An RF coil of heavy copper bar needs a carrier that holds its turns at an exact pitch, because tuning vanes swing between them with only about 3 mm to spare.

Datum is the coil's axis, seen from the drive end. The winding is right-handed. Mean diameter is 52 mm and pitch 14.73 mm; the bar is 5.5 mm along the axis and 8.5 mm radially. Eleven turns are to be held. The coil weighs 0.8 kg, may reach 150 C, and stands at up to 2 kV to the case.

The carrier rests on three insulating pillars, 42 mm below the axis and 21.5 mm to its right. Each has an M8 stud 8 mm long. They stand midway between turns 1 and 2, 5 and 6, and 10 and 11.

The vanes sweep a 51 mm radius round a shaft 39.5 mm left of the axis and 3 mm below it. Earthed capacitor blades begin 31.8 mm to the right. We make 300 boxes a year with one carrier each.

One bar holds all eleven turns, so their pitch comes from a single milling set-up and not from the winding. PEI insulates at 2 kV and stays stiff at 150 C. A mould would not pay at 300 a year.

The bar is 16 mm wide, which leaves 4 mm to the vanes' sweep and 2.3 mm to the earthed blades. It is 24 mm high and 163 mm long.

The slots slant 4.7 degrees to run with the winding. They are 6.1 mm wide for the 5.5 mm copper, leaving 0.3 mm on each side, on average, for the epoxy that beds the turns. The copper curves through the straight slots, so at the bar's inner side this narrows to 0.1 mm. At the bar's inner side the copper dips 9.1 mm below the top, so the slots are 9.2 mm deep.

The M8 threads are 10 mm deep with a pilot hole of nearly 14 mm. Under a slot that would leave about 1 mm of plastic. Midway between slots, 10 mm remains above them.

The part in CadQuery (millimetres):

```python
"""Coil comb. Sets the pitch and carries every turn; the turns are bedded in its slots with epoxy.

The origin is on the bar's underside, below the middle of the slot nearest the drive end: 42 mm below the coil's axis
and 21.5 mm to its right. x runs along the coil, away from the drive end, y to the left and z up.
"""

import cadquery as cq

PITCH = {2: 0.4, 3: 0.5, 4: 0.7, 8: 1.25, 10: 1, 12: 1}
COIL_PITCH = 14.73
COIL_TURNS = 11
STANDOFF_D = 16
STANDOFF_STUD = 8
COMB_H = 24
COMB_END = 8
COMB_SLOT = 6.1
COMB_DEPTH = 9.2
COMB_SLANT = 4.7
COMB_SLOTS = [k * COIL_PITCH for k in range(COIL_TURNS)]
COMB_LEGS = [k * COIL_PITCH for k in (0.5, 4.5, 9.5)]


def drilled(body, places, d, depth):
    return body.cut(cq.Workplane("XY").pushPoints(places).circle(d / 2).extrude(depth))


def tapped(body, places, d, depth):
    body = drilled(body, places, d, depth)
    return drilled(body, places, d - PITCH[d], depth + 3 * PITCH[d])


comb = cq.Workplane("XY", origin=(-COMB_END, 0, 0)).box(
    COMB_SLOTS[-1] + 2 * COMB_END, STANDOFF_D, COMB_H, centered=(False, True, False)
)

slots = (
    cq.Sketch()
    .push([(x, 0) for x in COMB_SLOTS])
    .rect(COMB_SLOT, 2 * STANDOFF_D, angle=-COMB_SLANT)
)
comb = comb.cut(
    cq.Workplane("XY", origin=(0, 0, COMB_H)).placeSketch(slots).extrude(-COMB_DEPTH)
)

comb = tapped(comb, [(x, 0) for x in COMB_LEGS], 8, STANDOFF_STUD + 2)

result = comb
```
